This skirting finishes the foot of a cabinet's left side, which is 370 mm deep: 22 of front frame, then a solid wooden board 22 thick, with upright grain that swells and shrinks in depth as the room's humidity changes. Measured from the cabinet's front corner and the floor, the side offers a round screw hole at depth 70 and a slot at depth 300 with 3 mm of travel either way, both 52 high and meant for 4 by 35 screws driven from inside. At the corner it meets, at 45°, a front skirting that projects 18 mm up to 78 high and 12 mm up to 88, with 6 mm rounded corners; the yearly need is 120, and the only loads are knocks from feet and brooms.

The side moves in depth while a skirting cut along the grain keeps its length. Glued all along, one of them would crack. So this piece is glued only at its mitre and held near the front by a fixed screw, while the rear screw slides in the side's slot.

It is pine, like the visible case, and repeats the front skirting's section so that the profiles meet at the corner. The back is 370 long, ending flush with the cabinet's rear, and the mitre carries the front edge 18 mm further.

A 35 mm screw leaves 13 mm for this piece after passing the side. The two 2.8 mm pilot holes are therefore 14 deep, which leaves 4 mm of wood in front of them. The saw makes the mitre and the router the profile, which has no undercuts.

The model, in CadQuery:

```python
"""Left plinth."""

import cadquery as cq

DEPTH = 370
CORNICE_H = 80
PLINTH_STEPS = [(88, 12), (78, 18)]
NOSE_R = 6
RETURN_SCREW_Y, RETURN_SCREW_Z = (70, 300), 52
CASE_SCREW = (4, 35)
PILOT = {CASE_SCREW: 2.8}
RETURN_PILOT = 14


def plinth_section():
    (top_z, top_out), (step_z, step_out) = PLINTH_STEPS
    return (
        cq.Workplane("XZ", origin=(0, DEPTH, 0))
        .moveTo(0, 0)
        .lineTo(-step_out, 0)
        .lineTo(-step_out, step_z - NOSE_R)
        .tangentArcPoint((NOSE_R, NOSE_R))
        .lineTo(-top_out, top_z - NOSE_R)
        .tangentArcPoint((NOSE_R, NOSE_R))
        .lineTo(0, top_z)
        .close()
    )


def make_left_plinth():
    """Its back at x = 0, running along +y from a mitre at y = 0."""
    body = plinth_section().extrude(DEPTH + CORNICE_H)
    mitre = (
        cq.Workplane("XY")
        .polyline([(CORNICE_H, CORNICE_H), (-CORNICE_H, -CORNICE_H), (CORNICE_H, -CORNICE_H)])
        .close()
        .extrude(PLINTH_STEPS[0][0])
    )
    pilots = (
        cq.Workplane("YZ")
        .pushPoints([(y, RETURN_SCREW_Z) for y in RETURN_SCREW_Y])
        .circle(PILOT[CASE_SCREW] / 2)
        .extrude(-RETURN_PILOT)
    )
    return body.cut(mitre).cut(pilots)


result = make_left_plinth()
```
